In a pocket scale, this plate joins the weighing platform to the free end of the load cell beam. Origin at the platform's centre, on the plate's underside; y rearward, z up; mm.
- Platform cap: thin steel, flat inside over 50.3×57.8, stuck on at z 1.2.
- Beam: 11.5 wide, x −25.5 to 21.5, centred on y 5.1, top z −1. Only its last 7 mm on the right may be touched. Two M2.5 screws at (18,2.1) and (18,8.1) enter from above, heads 5.5×0.8.
- Battery well: roof top z −0.05, x ±17, y −29.4 to −5.6. The platform sinks about 0.2 in use, and up to 1.2 at a loaded front corner.
- Overload, 40 N anywhere: posts at (±22,25.5), top z −0.8, catch the rear corners. At the left, the beam's fixed end at x −19 should catch it after about 0.6.
- An assembly jig has pins for 2.5 mm holes at (±20.5,19).

Galvanised steel, 1.2 mm thick, backs the thin cap, and a progressive die pierces, embosses and blanks it in one run.

The outline, 49.5 x 57 mm, lies within the cap's flat and covers both posts. In front it forks: a cut-out 40 mm wide, back to y −5.1, passes round the battery well, whose roof a full sheet would touch after 0.05 mm. Two arms, 4.75 mm wide, still carry the cap's front corners.

A pad of 7 x 12 mm is sunk by 1 mm on 45° walls to meet the beam's end, so the rest of the beam stays clear. The same hollow takes the screw heads, whose tops end 0.2 mm under the cap.

At x −19 a pip is sunk by 0.4 mm, which leaves 0.6 mm over the beam's fixed end. The two pilot holes let the jig square the plate to the beam before the screws are tightened.

CAD program (CadQuery, mm):

```python
"""Carrier."""

import cadquery as cq

PAN_Y = 18.5
CARRIER_W, CARRIER_L, CARRIER_T = 49.5, 57, 1.2
PIP_D, PIP_X, PIP_GAP = 2, -19, 0.6  # a pip of the carrier lands on the beam's fixed end
FORK_W, FORK_Y = 40, -5.1  # the carrier forks round the battery well, whose roof stops the cap after 1.25
BEAM_X = -2
BEAM_Y = 23.6
PAD_W, PAD_L, PAD_R, PAD_H = 7, 12, 2, 1  # the sunk pad keeps the middle of the beam clear
THREAD_CLEAR = 2.7
HOLES_X = 40
HOLES_Y = 6
FREE_X = BEAM_X + HOLES_X / 2
SHEET_R = 2
PILOT_D = 2.5
PILOTS = [(s * 20.5, 37.5) for s in (-1, 1)]


def slab(w, l, r, z0, z1, draft, at):
    """A block with round corners: w x l at z0, narrowing by the draft toward z1."""
    plane = cq.Plane(origin=(*at, z0), xDir=(1, 0, 0), normal=(0, 0, z1 - z0))
    outline = cq.Sketch().rect(w, l).vertices().fillet(r)
    return cq.Workplane(plane).placeSketch(outline).extrude(abs(z1 - z0), taper=draft)


def pin(d, z0, z1, at, draft):
    """A round pin of diameter d at z0, narrowing toward z1."""
    plane = cq.Plane(origin=(*at, z0), xDir=(1, 0, 0), normal=(0, 0, z1 - z0))
    return cq.Workplane(plane).circle(d / 2).extrude(abs(z1 - z0), taper=draft)


def padded_sheet(sheet, t, h, at):
    """A sheet with an embossed pad that stands h above it (or below), on walls of 45 degrees."""
    raised, sunk = (
        slab(PAD_W + 2 * PAD_H, PAD_L + 2 * PAD_H, PAD_R + PAD_H, z, z + h, 45, at)
        for z in ((t, 0) if h > 0 else (0, t))
    )
    return sheet.union(raised).cut(sunk)


pad, pip = (FREE_X, BEAM_Y - PAN_Y), PAD_H - PIP_GAP
fork = (
    cq.Workplane("XY")
    .center(0, FORK_Y - CARRIER_L / 2)
    .rect(FORK_W, CARRIER_L)
    .extrude(CARRIER_T)
)
sheet = (
    cq.Workplane("XY")
    .rect(CARRIER_W, CARRIER_L)
    .extrude(CARRIER_T)
    .cut(fork)
    .edges("|Z")
    .fillet(SHEET_R)
)
carrier = (
    padded_sheet(sheet, CARRIER_T, -PAD_H, pad)
    .union(pin(PIP_D + 2 * pip, 0, -pip, (PIP_X, pad[1]), 45))
    .cut(pin(PIP_D + 2 * pip, CARRIER_T, CARRIER_T - pip, (PIP_X, pad[1]), 45))
    .copyWorkplane(cq.Workplane("XY", origin=(0, 0, CARRIER_T)))
    .pushPoints([(pad[0], pad[1] + s * HOLES_Y / 2) for s in (-1, 1)])
    .hole(THREAD_CLEAR)
    .copyWorkplane(cq.Workplane("XY", origin=(0, 0, CARRIER_T)))
    .pushPoints([(x, y - PAN_Y) for x, y in PILOTS])
    .hole(PILOT_D)
)

result = carrier
```
